The body of a racing quadcopter hangs between two upright walls, 35 mm apart. Design the wall; 4,000 a year. Positions are (aft, up) in mm, from the point on the floor midway between the motors.

M2.5 screws pass through it into:
- cross spacers at (−35, 81), (−56.5, 68), (−42.7, 53.7)
- bars at (−88, 18.1), (−75.3, 52.9), (−53.4, 32.6), (3.5, 80.5), (43.1, 58.5)
- a tail post at (36, 55.4)

It also holds a pressed insert, for a 4 mm hole, at (−82, 23.9).

Tabs 1.5 thick enter it:
- roof: 7 long, underside at 85.3, at −27.5 and −6
- battery tray, rising aft at 15°: 6 long, centred at (−25.3, 43.5) and (24.0, 56.7)
- camera plate: upright, 7 long, at (−78.5, 41.5)

A brace with its top at 22 passes below, from −78.13 at the wall's inner face to −55. The wall guards the battery and carries 13 N in a 10 g landing.

Ten holes and five slots are given; the outline between them is mine. 13 N on one M2.5 screw is 13 / (2.5 × 1.5) = 3.5 MPa in a 1.5 mm wall, so thin glass-cloth phenolic laminate is enough. It is routed, and every cut goes straight through. The same plate then serves left and right.

The outline drops to the bar at the nose, steps up over the brace at 22.7 mm, and rises aft below the tray. That keeps a wall beside the battery and leaves out laminate where nothing is fixed. The step's upright edge stands at −78.8. At −78.3 its rounded corner would clear the front of the brace by only 0.06 mm, and a screw has 0.1 mm of play to each side in its hole, so the two could touch. At −78.8 the gap is 0.47 mm, and 1.8 mm of laminate is left beside the insert's hole. A window is cut below the roof's slots.

Slots are 1.7 mm wide for 1.5 mm tabs. Their straight part is as long as the tab and the round ends lie beyond it, so square tab corners enter without filing. The tabs only locate; the screws, in 2.7 mm holes, hold.

CAD program (build123d, mm):

```python
"""Side plate. Drawn flat: its x runs aft and its y up, from the brief's datum. The tray's tabs rest on the floors of their slots."""

from build123d import *

M25_CLEAR = 2.7
FOOT_H = 10
ARM_T = 4
DECK_T, PLATE_T = 1.6, 1.5
ARM_TOP = FOOT_H + ARM_T
DECK_TOP = ARM_TOP + DECK_T
POST = (15, 36)
BAR = 5
BAR_Y, BAR_Z = -88, DECK_TOP + BAR / 2
POST_SCREW_Z = 55.4
SIDE_PLATE = [(-92, 14.3, 2.5), (-92, 34.5, 6), (-78.5, 55.5, 4), (-58, 71, 6), (-42, 77.5, 6), (-33, 88.5, 3), (3, 88.5, 12), (66, 68.5, 2), (67, 64, 2),
              (56.5, 57.5, 2), (56.5, 52, 2), (52.5, 49.5, 2), (49.5, 49.5, 2), (44, 47, 2), (40, 48.5, 1.5), (40, 51.8, 1.5), (14, 51.8, 10), (-31, 38, 10),
              (-50, 28, 6), (-67.5, 28, 10), (-74, 22.7, 2), (-78.8, 22.7, 1.2), (-78.8, 19, 3), (-84, 14.3, 2.5)]
SIDE_WINDOW = [(-31, 81.5, 2), (-12, 81.5, 1.5), (-22, 69.5, 3), (-36, 74.5, 2)]
FRAME_SCREWS = [(-35, 81), (-56.5, 68)]
NOSE_UPPER, NOSE_LOWER = (-75.3, 52.9), (-82, 23.9)
SHELL_TOP, FRONT_MOUNT = (3.5, 80.5), (-42.7, 53.7)
CROSS_PLACES = [*FRAME_SCREWS, FRONT_MOUNT]
TAB_PLAY = 0.2
INSERT_HOLE = 4
ROOF_Z = 85.3
ROOF_TABS = (-27.5, -6)
ROOF_TAB = 7
TRAY_Z = 49.5
TRAY_SLOPE = 15
TRAY_TABS = (-26, 25)
TRAY_TAB = 6
TRAY_BARS = (-56, 44)
CAMERA_PLATE_Y = NOSE_UPPER[0] - BAR / 2
CAMERA_TAB_Z = 41.5
CAMERA_TAB = 7
TRAY = Location((0, 0, TRAY_Z), (TRAY_SLOPE, 0, 0))
TRAY_FRONT, REAR_MOUNT = (tuple((TRAY * Pos(0, y, -BAR / 2)).position)[1:] for y in TRAY_BARS)


def outline(corners, plane=Plane.XY):
    """A sketch through corners (x, y, radius)."""
    with BuildSketch(plane) as sketch:
        Polygon(*[c[:2] for c in corners], align=None)
        for x, y, r in corners:
            if r:
                fillet(sketch.vertices().sort_by_distance((x, y, 0))[0], r)
    return sketch.sketch


def on_tray(x, y, z):
    return tuple((TRAY * Pos(x, y, z)).position)


slots = [*[((y, ROOF_Z + PLATE_T / 2), ROOF_TAB, 0) for y in ROOF_TABS], *[(on_tray(0, y, (PLATE_T + TAB_PLAY) / 2)[1:], TRAY_TAB, TRAY_SLOPE) for y in TRAY_TABS],
         ((CAMERA_PLATE_Y - PLATE_T / 2, CAMERA_TAB_Z), CAMERA_TAB, 90)]
with BuildPart() as part:
    extrude(outline(SIDE_PLATE), PLATE_T, dir=(0, 0, 1))
    extrude(outline(SIDE_WINDOW), PLATE_T, dir=(0, 0, 1), mode=Mode.SUBTRACT)
    with BuildSketch():
        for at, tab, angle in slots:
            with Locations(at):
                SlotCenterToCenter(tab, PLATE_T + TAB_PLAY, rotation=angle)
    extrude(amount=PLATE_T, mode=Mode.SUBTRACT)
    with Locations(*CROSS_PLACES, NOSE_UPPER, SHELL_TOP, TRAY_FRONT, REAR_MOUNT, (BAR_Y, BAR_Z), (POST[1], POST_SCREW_Z)):
        Hole(M25_CLEAR / 2)
    with Locations(NOSE_LOWER):
        Hole(INSERT_HOLE / 2)

result = part.part
```
